This cover keeps rain and wash water off a drone's electronics while radio and satellite signals pass through it; 200 are needed a year. From the centre of the base plate's top face, the plate is 475 mm wide and 555 mm long with corners cut at 45 degrees where x + y = 432 mm, and it has a 5 mm sponge strip round its edge; M4 screws enter from outside 7 mm above the plate, at ±98 mm on both ends and ±105 mm on both sides, and pass through ribs 8 mm thick and 12 mm high, bonded inside the skirt, into blocks on the plate. Four arms leave on the diagonals, 47 mm wide and 58 mm high from the plate, each wrapped in sponge, the tallest equipment, an antenna 66 mm across and 205 mm ahead of the centre, reaches 103 mm, and the cover may rise to 220 mm; it lives in sun and crop spray.

A metal or carbon cover would shut out the signals, so it is plastic, and ASA keeps its strength in sunlight. Vacuum forming over one raised tool suits 200 a year. It asks for draft, here 3 degrees, and rounded edges: 30 mm at the corners and 12 mm round the roof.

The formed wall is 2 mm thick on average. Skirt and roof have about 0.44 m² and are drawn from 0.26 m² of flat sheet, 1.7 times less, so the sheet starts at 3.5 mm. The skirt stands 5.5 mm outside the plate at its rim, so the wall leaves about 3.3 mm for the 5 mm sponge and squeezes it by a third. The wall alone would bow out between screws about 200 mm apart; the bonded ribs hold it on the sponge there. The rim reaches 5 mm below the plate's top.

The arms' notches are cut from outside after forming. Their tops are 61.5 mm above the plate, which leaves 3.5 mm over an arm for its sponge. The roof rises to about 150 mm, with four ridges that run to the arms.

CAD program (build123d, mm):

```python
"""Canopy. z = 0 is the floor, and the base plate's top lies at z = 571; the nose faces -y."""

import functools
import math
from collections import namedtuple
from build123d import *

def sin(degrees):
    return math.sin(math.radians(degrees))


def cos(degrees):
    return math.cos(math.radians(degrees))


def tan(degrees):
    return math.tan(math.radians(degrees))


X, Y, Z = Vector(1, 0, 0), Vector(0, 1, 0), Vector(0, 0, 1)
UP = (Align.CENTER, Align.CENTER, Align.MIN)
SIDES = (-1, 1)
PITCH = {3: 0.5, 4: 0.7, 5: 0.8, 6: 1.0}
CLEAR = {3: 3.4, 4: 4.5, 5: 5.5, 6: 6.6}
Bore = namedtuple("Bore", "at along d depth tap blind lead", defaults=(False, False, 0))


def clear(at, along, size, depth):
    """A clearance hole for a screw of that size."""
    return Bore(Vector(at), Vector(along), CLEAR[size], depth)


AXIS_Z = 600  # arm tubes above the floor
BAY_H = 58  # from the base plate's top to the arms' tops
BAY_Z = AXIS_Z - BAY_H / 2
CANOPY_Z, CANOPY_WALL, CANOPY_DRAFT = 566, 2, 3
CANOPY_PLAN = (243, 283, 440)  # half width, half length, and x + y along the corner faces
CANOPY_CORNER_R, CANOPY_EDGE_R = 30, 12
NOTCH_D, NOTCH_SWEEP, NOTCH_R, NOTCH_TOP = 52, 9, 319, 632.5  # the arms' notches are swept by a disc cutter from outside
ROOF_X, ROOF_Y = (0, 45, 90, 145, 200, 260), (0, 52, 105, 165, 230, 300)
ROOF_Z = ((716, 718, 719, 688, 660, 645),  # one quarter of the roof: four ridges run from the crown to the arms
          (716, 719, 722, 697, 672, 653),
          (705, 709, 714, 700, 684, 665),
          (687, 690, 698, 691, 675, 656),
          (679, 679, 680, 675, 662, 646),
          (672, 671, 667, 656, 645, 636))
TAIL_DROP = (0, 0, 2, 7, 12, 15)  # the roof falls further toward the tail
SCOOP_KNEE, SCOOP_FALLS, SCOOP_RISE, SCOOP_LEAN = (165, 22, 662), (0.9, 0.35), 0.7, 0.4  # a crease on each side, in front of the rear lobes
PAD_AT, PAD, PAD_FACE = (195, 58, 678), (34, 24), (0.36, -0.22, 1)  # raised on the rear lobe at +x
BLOCK_X = 98
BLOCK_Y = 105
BLOCK_SIDE = 14
RIM_RIB = (8, 12)
BLOCK_Z = BAY_Z + BLOCK_SIDE / 2
BLOCK_INSET = (BLOCK_Z - CANOPY_Z) * tan(CANOPY_DRAFT) + (CANOPY_WALL + RIM_RIB[0]) / cos(CANOPY_DRAFT)
SKIRT_NORMAL = Vector(0, cos(CANOPY_DRAFT), sin(CANOPY_DRAFT))
HALF_TURNS = (Location(), Rot(0, 0, 180))
SKIRTS = [turn * Pos(0, reach - BLOCK_INSET, BLOCK_Z) for turns, reach in ((HALF_TURNS, CANOPY_PLAN[1]), ([half * Rot(0, 0, 90) for half in HALF_TURNS], CANOPY_PLAN[0])) for turn in turns]
BLOCKS = [skirt * Pos(side * along, 0, 0) for skirt, along in zip(SKIRTS, (BLOCK_X, BLOCK_X, BLOCK_Y, BLOCK_Y)) for side in SIDES]
SKIRT_SCREWS = [block * Location(Plane(SKIRT_NORMAL * (RIM_RIB[0] + CANOPY_WALL), x_dir=X, z_dir=SKIRT_NORMAL)) for block in BLOCKS]


def point(frame, x=0, y=0, z=0):
    return (frame * Pos(x, y, z)).position


def way(frame, x=0, y=0, z=0):
    return (point(frame, x, y, z) - frame.position).normalized()


def outline(points, plane=Plane.XY):
    """A sketch through corners (x, y) or (x, y, radius)."""
    with BuildSketch(plane) as sketch:
        with BuildLine():
            Polyline([p[:2] for p in points], close=True)
        make_face()
        for p in points:
            if len(p) == 3:
                fillet(sketch.vertices().sort_by_distance((p[0], p[1], 0))[0], p[2])
    return sketch.sketch


def mirrored(points):
    """An outline from its upper half."""
    return [*points, *((p[0], -p[1], *p[2:]) for p in reversed(points) if p[1])]


def octagon(plan, inset, radius=0):
    w, l, c = plan[0] - inset, plan[1] - inset, plan[2] - inset * math.sqrt(2)
    return [(x, y, radius) if radius else (x, y) for x, y in mirrored([(w, c - w), (c - l, l), (l - c, l), (-w, c - w)])]


def drill(bores):
    for bore in bores:
        with Locations(Plane(bore.at, z_dir=bore.along)):
            Cylinder(bore.d / 2, bore.depth, align=UP, mode=Mode.SUBTRACT)
            if bore.lead:
                Cone(bore.d / 2 + bore.lead, bore.d / 2, bore.lead, align=UP, mode=Mode.SUBTRACT)
            if bore.blind:
                Cylinder((bore.d - PITCH[bore.d]) / 2, bore.depth + 3 * PITCH[bore.d], align=UP, mode=Mode.SUBTRACT)


@functools.cache
def roof(inset):
    steps = range(1 - len(ROOF_X), len(ROOF_X))
    grid = [[Vector(math.copysign(ROOF_X[abs(i)], i), math.copysign(ROOF_Y[abs(j)], j), ROOF_Z[abs(j)][abs(i)] - TAIL_DROP[max(j, 0)]) for i in steps] for j in steps]
    skin = Face.make_surface_from_array_of_points(grid, tol=0.01, min_deg=3, max_deg=3)
    if not inset:
        return skin
    under, marks = -math.copysign(inset, skin.normal_at(0.5, 0.5).Z), [k / 30 for k in range(31)]
    return Face.make_surface_from_array_of_points([[skin.position_at(u, v) + skin.normal_at(u, v) * under for u in marks] for v in marks], tol=0.02, min_deg=3, max_deg=3)


@functools.cache
def dome(inset, skirt):
    """The canopy as a solid, so far inside its skin and so far below its rim."""
    with BuildPart() as body:
        plan = octagon(CANOPY_PLAN, inset / cos(CANOPY_DRAFT) - skirt * tan(CANOPY_DRAFT))
        extrude(outline(plan, Plane.XY.offset(CANOPY_Z - skirt)), 180 + skirt, taper=CANOPY_DRAFT)
        fillet([e for e in body.edges() if e.bounding_box().size.Z > 50], CANOPY_CORNER_R - inset)
        add(min(body.solid().split(roof(inset), Keep.ALL), key=lambda s: s.center().Z), mode=Mode.REPLACE)
        fillet(body.faces().sort_by(Axis.Z)[-1].edges(), CANOPY_EDGE_R - inset)
        for a in SIDES:
            knee = (a * SCOOP_KNEE[0], *SCOOP_KNEE[1:])
            scoop = [*((knee, (-a * fall, -SCOOP_RISE, -1)) for fall in SCOOP_FALLS), (knee, (0, 1, -SCOOP_LEAN)), ((0, 0, 760), Z), ((a * 300, 0, 0), X * a), ((0, -60, 0), -Y)]
            add(hull(scoop, -inset, 8), mode=Mode.SUBTRACT)
            fillet(body.edges(Select.NEW), 3 - inset)
        sides = [(Vector(PAD_AT) + out * side * size / 2, out * side + Z * 0.9) for out, size in zip((X, Y), PAD) for side in SIDES]
        add(hull([(PAD_AT, PAD_FACE), (Vector(PAD_AT) - Z * 16, -Vector(PAD_FACE)), *sides], inset, 3.5))
    return body.part


CANOPY_HOLES = [clear(point(screw, z=1), way(screw, z=-1), 4, CANOPY_WALL + 2) for screw in SKIRT_SCREWS]


def hull(walls, inset, radius):
    """The rounded body inside these planes (a point and the way out), so far under its skin."""
    core = Solid.make_box(1400, 1400, 1400, Plane((-700, -700, -300)))
    for at, out in walls:
        out = Vector(out).normalized()
        core = core.split(Plane(Vector(at) - out * radius, z_dir=out), Keep.BOTTOM)
    return core.offset_3d([], radius - inset, kind=Kind.ARC)


skin, room = dome(0, 0), dome(CANOPY_WALL, 20)
with BuildPart() as canopy:
    add(skin)
    add(room, mode=Mode.SUBTRACT)
    with BuildSketch(Plane.XY.offset(NOTCH_TOP)):
        with PolarLocations(NOTCH_R, 4, start_angle=45):
            SlotCenterToCenter(NOTCH_SWEEP, NOTCH_D, rotation=90)
    extrude(amount=CANOPY_Z - NOTCH_TOP - 1, mode=Mode.SUBTRACT)
    drill(CANOPY_HOLES)

result = canopy.part
```
